A magnetic encoder reader works at an air gap of 0.1 to 0.35 mm from its ring; we aim for 0.2. The reader is 13 x 16 mm and 3.2 mm high. It is held to an aluminium plate by two M2 screws, 10 mm from its inner end and 5 mm to each side of its centreline.

The distance from plate to ring adds up over many parts. It is 4.01 mm in the middle, but comes out anywhere from 3.7 to 4.3 mm. The fitter can measure it in each joint before the reader goes on. Find a way to set the gap that can't drift afterwards. With 12 readers in a robot, that is 1,200 settings a year.

Holding the whole stack to ±0.1 mm would make every part in it dearer. A screw adjustment could drift. A solid shim under the reader, picked after measuring, does neither.

For the middle distance it must be 4.01 − 3.2 − 0.2 = 0.61 mm thick, and that is the piece drawn here. Others of the same outline, from 0.3 to 0.91 mm, complete the set. Their steps are 0.15 mm at most, so the gap is never more than about 0.08 mm from its aim, inside the reader's range.

The outline follows the reader, 13 x 15 mm with 1 mm corners; being 0.5 mm narrower a side, it doesn't stick out. Two 2.4 mm holes let the reader's own screws clamp it, so it needs no fixing. Stainless 304 sheet doesn't rust or creep, and the laser cuts every thickness to one drawing. Tumbling takes off the burr, which would otherwise falsify the height.

The model, in FreeCAD:

```python
"""Reader shim."""

import FreeCAD as App
import Part
from FreeCAD import Vector

CLEAR = {2: 2.4, 3: 3.4, 4: 4.5, 5: 5.5, 6: 6.6, 8: 8.5}
READER_L = 13
READER_W = 16
READER_SCREWS = [(10, -5), (10, 5)]
READER_SHIMS = (0.3, 0.38, 0.46, 0.61, 0.76, 0.91)  # one under each reader, chosen at assembly, sets its gap
READER_SHIM = READER_SHIMS[3]

shim = Part.makeBox(READER_L, READER_W - 1, READER_SHIM, Vector(0, -(READER_W - 1) / 2, 0))
corners = [e for e in shim.Edges if e.BoundBox.ZLength > READER_SHIM / 2]
shim = shim.makeFillet(1, corners)
for x, y in READER_SCREWS:
    shim = shim.cut(Part.makeCylinder(CLEAR[2] / 2, READER_SHIM + 2, Vector(x, y, -1)))

result = shim
Part.show(result)
```
